Unused 5.25 inch bays in a robot need a cover that users can fit without tools. Datum: bottom of the bay, middle plane, front face of the bay walls' flanges.

- The walls' inner faces are 149 mm apart, and their sheet is 1.2 mm thick.
- Each wall has a window 7 mm long and 7.5 mm high, centred 21 mm up, from 9.9 to 16.9 mm behind the flange face.
- The flanges turn outward from the walls, and can serve as stops.
- Neighbouring devices have fronts 148 x 42 mm at 44 mm pitch, standing 30 mm ahead of the flange face. The cover should line up with them.
- The surrounding opening is 149.1 mm wide at its narrowest. It is in a body shell that users pull out of its ball sockets by hand, and that goes back on after the cover.
- It must not rattle loose while driving, or fall out when pulled lightly.
- 2500 a year.

At 2500 a year a moulded ABS cover with its own clips is cheaper to fit than any screwed plate, and one mould without slides makes it.

The front is a shallow tray, 148 x 42.5 mm and 9 mm deep, with 2 mm walls. From each end an arm runs back to a barb that enters the wall's window. The barb stands out by the wall's 1.2 mm, so the arm bends that far on the way in. Over 31 mm of length and 2 mm of thickness the strain is 1.5 x 2 x 1.2 / 31² = 0.4 %, far below what ABS stands. The barb's front face is square, so a pull can't cam it out. The arm narrows by 3 degrees a side, to about 6.6 mm in the 7.5 mm window.

Four heels stop 0.5 mm ahead of the flanges and take a push on the front. Each is braced by a thin web, and ends in a tongue that guides the cover with 0.2 mm to the wall. The heels span 157 mm, too wide for the 149.1 mm opening, so the cover is fitted and taken out with the body shell off.

CAD program (CadQuery, mm):

```python
"""Bay blank. z = 0 is the bottom of the bay and x = 0 the middle plane; the front faces -y, and the flange face lies at y = -160."""

import math
import cadquery as cq

THIN_WALL = 2  # of the tray and its arms
DRAFT, SHUT_OFF = 1, 3  # degrees to the pull, of walls and of faces beside which a mould's halves meet
THIN_CORNER_R = THIN_WALL / 2
GUSSET_ROOT_R = 0.5  # small, so that the skin does not sink over it
FAR = 300


def tan(degrees):
    return math.tan(math.radians(degrees))


BEZEL = (148, 42.5)
BEZEL_Y, BEZEL_DEEP = 190, 9
TOWER_X = 74.5  # inner face of a tower wall
CLIP_Y, CLIP_Z, CLIP_W, BARB = 150, 21, 10, 1.2
HEEL_X, HEEL_Y, HEEL_Z, HEEL_W = 78.5, 160.5, (2.3, 40.2), 4.4
GUIDE_PLAY, GUIDE_Y, WEB_X, WEB_Z, WEB_T = 0.2, 153, 56, (1, 41.5), 1.9


def bezel(wall, front):
    back = BEZEL_DEEP - BEZEL_Y
    start, end = back + wall / 2, front + wall
    less, more = (wall + (back - y) * tan(0.6) for y in (start, end))
    return (
        cq.Workplane("XZ", origin=(0, start, BEZEL[1] / 2))
        .rect(BEZEL[0] - 2 * less, BEZEL[1] - 2 * less)
        .workplane(offset=start - end)
        .rect(BEZEL[0] - 2 * more, BEZEL[1] - 2 * more)
        .loft(ruled=True)
    )


def clip_band(end, z=CLIP_Z, wide=CLIP_W, draft=SHUT_OFF):
    """The height that a pair of clips or heels takes, narrowing from the bezel to y = end."""
    root = BEZEL_DEEP - BEZEL_Y - 1
    less = (end - root) * tan(draft)
    points = [(root, z - wide / 2), (end, z - wide / 2 + less), (end, z + wide / 2 - less), (root, z + wide / 2)]
    return cq.Workplane("YZ").polyline(points).close().extrude(FAR, both=True)


def pair(points, band):
    """A profile in x and y, cut to the height of its band, on both sides of the middle plane."""
    side = cq.Workplane("XY").polyline(points).close().extrude(BEZEL[1]).intersect(band)
    return side.union(side.mirror("YZ"))


def is_gusset_root(edge):
    """The inside corner between a web's inner face and its heel."""
    at = edge.Center()
    return 71.9 < abs(at.x) < 72.5 and -175 < at.y < -168 and 19 < abs(at.z - BEZEL[1] / 2) < 20


def clips():
    """Two arms with barbs snap into windows of the tower walls. Four heels stop on their flanges; each is braced by a web,
    and ends in a tongue that guides the front between the walls."""
    root, face, guide = BEZEL_DEEP - BEZEL_Y - 1, BEZEL[0] / 2, TOWER_X - GUIDE_PLAY
    arm = [(face - THIN_WALL, root), (face, root), (face + 0.35, -CLIP_Y), (TOWER_X + BARB, -CLIP_Y), (face - 0.3, 6 - CLIP_Y), (face - 1.5, 6 - CLIP_Y)]
    heel = [(face - THIN_WALL, root), (face, root), (HEEL_X, -HEEL_Y), (guide, -HEEL_Y), (guide - 0.05, -GUIDE_Y - 2.5), (guide - 0.9, -GUIDE_Y), (face - 1.5, -GUIDE_Y)]
    web = [(WEB_X, root), (face - 1.2, root), (face - 1.2, -HEEL_Y)]
    arms = pair(arm, clip_band(6 - CLIP_Y))
    for z in HEEL_Z:
        arms = arms.union(pair(heel, clip_band(-GUIDE_Y, z, HEEL_W, DRAFT)))
    for z in WEB_Z:
        arms = arms.union(pair(web, clip_band(-GUIDE_Y, z, WEB_T, 0.6)))
    return arms.edges().filter(is_gusset_root).fillet(GUSSET_ROOT_R)


# A moulded piece is its outer body less the room that the core takes.
blank_outside = bezel(0, -BEZEL_Y).union(clips())
blank_room = bezel(THIN_WALL, -BEZEL_Y).edges("not >Y").fillet(THIN_CORNER_R)

result = blank_outside.cut(blank_room)
```
